An energy chain hangs beside a machine's column. This part holds its upper end and leads seven lines, 4 to 10 mm thick, from the chain into a horizontal tube. Datum: the middle of the first link's pin axis.

- First link: two side plates 3.7 mm thick, 56 mm over their outer faces, with 12 mm holes and round ends 50 mm across. It swings up to 31 degrees.
- Tube: 48 mm outside, its axis 143 mm above the datum and parallel to the pin axis. Its end is 50 mm short of the datum. An M5 thread lies on top, 12.5 mm from that end.
- The lines turn through 90 degrees, with a bend radius of three diameters.
- Chain and lines weigh about 3 kg.
- Dusty air, constant movement below.
- Needed: 120 a year.

This is a hollow elbow with chain pins at one end and a tube socket at the other. Printing in PA12 makes it in one piece without tools, and 30 N of hanging load is little for it.

Two inner cheeks carry 11.8 mm pins, which snap into the link's 12 mm holes with 0.3 mm of side play. Skirts 4 mm thick hang outside the link with 4 mm of clearance and cover the joint.

Above them the body is 72 x 60 mm with 4 mm walls. Its 64 x 52 mm inside lets a 10 mm hose turn at 30 mm radius. The arm toward the tube ends in a socket of 48.3 mm, 25 mm deep, and a collar 5 mm long thickens the socket's mouth. One 5.5 mm hole on top takes an M5 screw, which stops the elbow from turning or sliding off.

The part in FreeCAD (millimetres):

```python
"""Chain head."""

import math

import FreeCAD as App
import Part
from FreeCAD import Vector

CLEAR = {3: 3.4, 4: 4.5, 5: 5.5, 6: 6.6, 8: 9, 10: 11, 12: 13.5}  # ISO 273 medium
UP = Vector(0, 0, 1)
RIGHT = Vector(1, 0, 0)
LEFT = Vector(-1, 0, 0)
SIDES = (-1, 1)
PLATE_T = 20
PEDESTAL_H = 330
PEDESTAL_TOP_T = 24
SLEW_Z = PLATE_T + PEDESTAL_H + PEDESTAL_TOP_T
GEARHEAD_TOP = 48
TABLE_T = 24
TABLE_Z = SLEW_Z + GEARHEAD_TOP
FOOT_T = 24
COLUMN_Z = TABLE_Z + TABLE_T + FOOT_T
COLUMN_W = 300
LINK_W = 56
LINK_H = 50
LINK_WALL = 3.7
LINK_PLAY = 0.3
LINK_PIN = 12
CHAIN_X = 278  # first pin of the chain
CHAIN_Z = 1607
OUTLET_Z = 1280
OUTLET_D = 48
OUTLET_L = 78
OUTLET_SOCKET = 25
ELBOW_BLOCK = (72, 60, 62)  # the chain's fixed elbow: width, depth, height of its arm
ELBOW_COLLAR = (5, 4)  # round its mouth: length and height
ELBOW_BLEND = 5
ELBOW_RISE = COLUMN_Z + OUTLET_Z - CHAIN_Z


def slab(x, y, z):
    return Part.makeBox(abs(x[1] - x[0]), abs(y[1] - y[0]), abs(z[1] - z[0]), Vector(min(x), min(y), min(z)))


def boss(point, way, d, height):
    return Part.makeCylinder(d / 2, height, point, way)


def holes(points, face, d, depth):
    return [Part.makeCylinder(d / 2, depth, p, face * -1) for p in points]


def link_cheeks(inner, z, reach):
    """The two side plates of a link's joint about z, joined on toward reach: inner ones carry pins, outer ones have holes."""
    out = LINK_W / 2 - (LINK_WALL + LINK_PLAY) * inner
    cheeks = []
    for side in SIDES:
        centre = Vector(side * out, 0, z)
        cheek = boss(centre, RIGHT * -side, LINK_H, LINK_WALL)
        cheek = cheek.fuse(slab((side * out, side * (out - LINK_WALL)), (-LINK_H / 2, LINK_H / 2), (z, reach)))
        if inner:
            cheek = cheek.fuse(boss(centre, RIGHT * side, LINK_PIN - 0.2, LINK_WALL + LINK_PLAY))
        else:
            cheek = cheek.cut(holes([centre], RIGHT * side, LINK_PIN, LINK_WALL))
        cheeks.append(cheek)
    return cheeks


def cable_bend(rise, reach, depth):
    """The room in which the harness turns from the chain toward -x."""
    half = LINK_W / 2 - 2 * LINK_WALL - LINK_PLAY

    def point(x, z):
        return Vector(x, -depth / 2, z)

    def rounded(x, z, r):
        """Start, middle and end of the arc that rounds the corner at x, z."""
        inset = r * (1 - math.sqrt(0.5))
        return point(x, z - r), point(x - inset, z - inset), point(x - r, z)

    outer = rounded(half, rise + half, 30)
    inner = rounded(-half, rise - half, 12)[::-1]
    room = Part.Wire([
        Part.makePolygon([point(-half, 0), point(half, 0), outer[0]]).Edges[0],
        Part.LineSegment(point(half, 0), outer[0]).toShape(),
        Part.Arc(*outer).toShape(),
        Part.LineSegment(outer[2], point(reach, rise + half)).toShape(),
        Part.LineSegment(point(reach, rise + half), point(reach, rise - half)).toShape(),
        Part.LineSegment(point(reach, rise - half), inner[0]).toShape(),
        Part.Arc(*inner).toShape(),
        Part.LineSegment(inner[2], point(-half, 0)).toShape(),
    ])
    return Part.Face(room).extrude(Vector(0, depth, 0))


width, depth, arm = ELBOW_BLOCK
low, reach = LINK_H / 2 + 2, COLUMN_W / 2 + OUTLET_L - OUTLET_SOCKET - CHAIN_X
top = ELBOW_RISE + arm / 2

head = slab((-width / 2, width / 2), (-depth / 2, depth / 2), (low, top))
head = head.fuse(slab((reach, 0), (-depth / 2, depth / 2), (ELBOW_RISE - arm / 2, top))).removeSplitter()
head = head.makeFillet(ELBOW_BLEND, [e for e in head.Edges
                                     if e.CenterOfMass.x > width / 2 - 0.01 and e.BoundBox.ZLength > 1])
head = head.makeFillet(2, [e for e in head.Edges if e.CenterOfMass.z > top - 0.01])

collar_l, collar_h = ELBOW_COLLAR
collar = slab((reach, reach + collar_l), (-depth / 2 - collar_h, depth / 2 + collar_h),
              (ELBOW_RISE - arm / 2 - collar_h, top + collar_h))
collar = collar.makeFillet(collar_h, [e for e in collar.Edges if e.BoundBox.XLength > 1])
skirts = [slab((side * width / 2, side * (LINK_W / 2 + 4)), (-depth / 2, depth / 2), (-12, low)) for side in SIDES]
head = head.multiFuse([collar] + skirts).removeSplitter()

head = head.cut(cable_bend(ELBOW_RISE, reach + OUTLET_SOCKET, 34))
head = head.cut(slab((4 - width / 2, width / 2 - 4), (4 - depth / 2, depth / 2 - 4), (low + 8, top - 4)))
head = head.multiFuse(link_cheeks(True, 0, low)).removeSplitter()
head = head.cut(holes([Vector(reach, 0, ELBOW_RISE)], LEFT, OUTLET_D + 0.3, OUTLET_SOCKET))
head = head.cut(holes([Vector(reach + OUTLET_SOCKET / 2, 0, top)], UP, CLEAR[5], arm / 2))

result = head.removeSplitter()
Part.show(result)
```
